Three 25 mm aluminium tubes of a drone's landing gear meet at this corner, and someone in a field must be able to change any one of them with hand tools. From the point where their axes cross, one rail runs along −x, another along −y, and the leg runs downward, leaning 17° from the vertical toward +y; each tube ends 15.3 mm from that point. On a hard landing on one side the corner pushes the −x rail up with 810 N, and the leg bends against the −y rail with about 20 N m. A saddle on the −x rail begins 70 mm away. The gear stands in sun, mud and spray between −20 and 50 °C. Two hundred of these are wanted yearly.

Two hundred a year of a shape with three sockets, one of them at 17°, doesn't pay for a mould, so I print it. ASA stands sunlight.

The sockets have 25.4 mm bores and 4.4 to 4.8 mm walls, but 3.3 mm where the printing flat cuts the leg and −y sockets. Each tube is held here by one M6 bolt through it, on 14 mm spot faces, so two 10 mm spanners undo it. The tube can't come out alone, though: it stands 33 to 43 mm deep in a closed socket, and its far end in another. To change it, the bolts of the other tubes that keep the two joints from being drawn apart must come out too. The bolt in the −y socket sits 47 mm out, because nearer in its end would meet the end of the −x rail's bolt.

A flat 16 mm out on the +x side is the printing face. The leg and the −y socket then lie along the layers. The −x socket stands across them and is the weak one: 810 N of vertical load at about 28 mm gives 23 N m, or some 7.5 MPa between layers. That needs a drop test, in the cold too.

The model, in build123d:

```python
"""Left corner."""

import math
from build123d import *

CLEAR = {3: 3.4, 4: 4.5, 5: 5.5, 6: 6.6}
PRINT_PLAY = 0.4
LEG_SPLAY = 17
PIPE_D = 25
JOINT_R = 17.5
JOINT_FLAT = 16
BOLT_SPOT = 14
CORNER_SOCKETS = {"leg": (15, 31, 48), "cross": (15, 47, 58), "long": (15, 28, 47.8)}
FOOT_SOCKETS = {"leg": (19, 36, 50), "cross": (19, 30, 44), "long": (15, 39, 52)}
SOCKET_STEP, MOUTH_R = {"leg": 0.4, "cross": 0.2, "long": 0}, 2
LOW = (Align.CENTER, Align.CENTER, Align.MIN)


def facing(at, normal):
    return Plane(at, z_dir=normal).location


def drill(at, along, d, depth):
    with Locations(facing(at, along)):
        Cylinder(d / 2, depth, align=LOW, mode=Mode.SUBTRACT)


def countersink(at, along, d, depth):
    with Locations(facing(at, along)):
        Cone(d / 2, d / 2 - depth, depth, align=LOW, mode=Mode.SUBTRACT)


def socket_ways(hand, foot):
    """For each socket: its way and its bolt's way, from the point where the tubes' axes cross, with z up.
    hand 1 has its long rail along -x, as here, and hand -1 along +x; foot is the joint at a leg's lower end."""
    lean, drop = math.sin(math.radians(LEG_SPLAY)), math.cos(math.radians(LEG_SPLAY))
    leg = Vector(0, -lean, drop) if foot else Vector(0, lean, -drop)
    return {"leg": (leg, Vector(hand, 0, 0)), "cross": (Vector(0, -1, 0), Vector(hand, 0, 0)), "long": (Vector(-hand, 0, 0), Vector(0, 1, 0))}


hand = 1
foot = False

sockets, ways = FOOT_SOCKETS if foot else CORNER_SOCKETS, socket_ways(hand, foot)
with BuildPart() as joint:
    Sphere(JOINT_R - 0.1, rotation=(20, 30, 10))
    for name, (way, _) in ways.items():
        with Locations(facing((0, 0, 0), way)):
            Cylinder(JOINT_R - SOCKET_STEP[name], sockets[name][2], align=LOW)
        fillet(joint.edges().filter_by(GeomType.CIRCLE).sort_by(lambda edge: edge.arc_center.dot(way))[-1], MOUTH_R)
    with Locations((hand * JOINT_FLAT, 0, 0)):  # the flat that it is printed on
        Box(10, 200, 200, align=(Align.MIN if hand > 0 else Align.MAX, Align.CENTER, Align.CENTER), mode=Mode.SUBTRACT)
    for name, (way, across) in ways.items():
        seat, bolt, mouth = sockets[name]
        drill(way * seat, way, PIPE_D + PRINT_PLAY, mouth - seat)
        countersink(way * mouth, -way, PIPE_D + PRINT_PLAY + 1.6, 1)
        drill(way * bolt - across * JOINT_R, across, CLEAR[6], 2 * JOINT_R)
        for side in (1, -1):
            drill(way * bolt + across * side * JOINT_FLAT, across * side, BOLT_SPOT, 2)

result = joint.part
```
